A pneumatic drive needs its right-hand wall, 500 a year, which also carries the air check valve. Sizes are from the middle of the lower edge.

The wall bolts to a cylinder's flank behind it, with M6 threads at ±31.5 mm, 198 and 276 up. It stands on a manifold plate, whose M3 screws come up at ±30 and reach 6 mm in. The base plate is 286 up, and the housing is 104 mm deep.

The valve, 150 g, sits outside on 6 mm spacers and covers the area 10 to 52 mm forward, 154 to 223 up. Its two M3 screws reach 5 mm into the wall, at 47 forward, 164 up and at 15 forward, 190 up.

Two air elbows pass through at ±40, 5 mm up, on 8 mm hexagons. They are already in the manifold when it is pushed up from below, after this wall is fitted. Expect 60 °C.

The order of assembly decides the lower edge. The manifold arrives after this wall, with its elbows in place, so round holes would block it. Two notches, open below, let the elbows slide up. They are 12 mm wide and rounded about the elbow's axis, which leaves 1.4 mm round the hexagon's corners.

The valve hides one of the M6 screws and stands only 6 mm off the wall, as much as an M6 cap head is high. All four screws are therefore countersunk.

At 6 mm thick, the wall takes the valve's 5 mm of M3 thread without the screws touching the cylinder behind. The same thickness leaves 1.5 mm on each side of the M3 threads in the lower edge, and it is deeper than the 3.5 mm countersinks.

The load is small and the shape flat, so the plate is laser cut from 6061-T6 with no tooling. The holes are drilled, countersunk and tapped in a jig, and the plate is tumbled and anodised.

The part in FreeCAD (millimetres):

```python
"""Right plate. The origin is 16 mm below the middle of the lower edge; Z is up, +X outward and -Y forward."""

import FreeCAD as App
import Part
from FreeCAD import Vector

PITCH = {3: 0.5, 4: 0.7, 5: 0.8, 6: 1, 8: 1.25, 10: 1.5, 12: 1.25}
TAP_DEPTH = {3: 7, 5: 10, 6: 16, 8: 16, 10: 19, 12: 21}
CLEARANCE = {3: 3.4, 5: 5.5, 6: 6.6, 8: 9, 10: 11}
COUNTERSINK = 13.6
BOX_H = 302
SIDE_T = 6
BOTTOM_T = 16
BOX_D = 104
EDGE_SCREWS = [(0, -30), (0, 30)]
RAIL_SCREWS = [(y, z) for y in (-31.5, 31.5) for z in (-10, -88)]  # from the base plate
SIDE_SCREWS = [(y, BOX_H + z) for y, z in RAIL_SCREWS]
AIR_Y = 40
GALLERY_Z = 21
GALLERIES = [(-AIR_Y, GALLERY_Z), (AIR_Y, GALLERY_Z)]
ELBOW_NOTCH = 12
VALVE_Z = 170
VALVE_SCREWS = [(-7, 10), (25, 36)]
VALVE_HOLES = [(y - AIR_Y, VALVE_Z + z) for y, z in VALVE_SCREWS]
INWARD = Vector(-1, 0, 0)
UP = Vector(0, 0, 1)


def sink(shape, points, direction, d, depth):
    for point in points:
        shape = shape.cut(Part.makeCylinder(d / 2, depth, point, direction))
    return shape


def tap(shape, points, direction, size, depth=0):
    depth = depth or TAP_DEPTH[size]
    shape = sink(shape, points, direction, size, depth)
    return sink(shape, points, direction, size - PITCH[size], depth + 3 * PITCH[size])


def side_plate():
    plate = Part.makeBox(SIDE_T, BOX_D, BOX_H - BOTTOM_T, Vector(-SIDE_T / 2, -BOX_D / 2, BOTTOM_T))
    places = [Vector(SIDE_T / 2, y, z) for y, z in SIDE_SCREWS]
    plate = sink(plate, places, INWARD, CLEARANCE[6], SIDE_T)
    for place in places:
        plate = plate.cut(Part.makeCone(COUNTERSINK / 2, 0, COUNTERSINK / 2, place, INWARD))
    return tap(plate, [Vector(x, y, BOTTOM_T) for x, y in EDGE_SCREWS], UP, 3)


plate = side_plate()
plate = sink(plate, [Vector(SIDE_T / 2, y, z) for y, z in VALVE_HOLES], INWARD, 3, SIDE_T)

# notches for the elbows
for y, z in GALLERIES:
    depth = z - BOTTOM_T
    round_end = Part.makeCylinder(ELBOW_NOTCH / 2, 2 * SIDE_T, Vector(SIDE_T, y, z), INWARD)
    slot = Part.makeBox(2 * SIDE_T, ELBOW_NOTCH, 2 * depth, Vector(-SIDE_T, y - ELBOW_NOTCH / 2, BOTTOM_T - depth))
    plate = plate.cut(slot.fuse(round_end))

result = plate.removeSplitter()
Part.show(result)
```
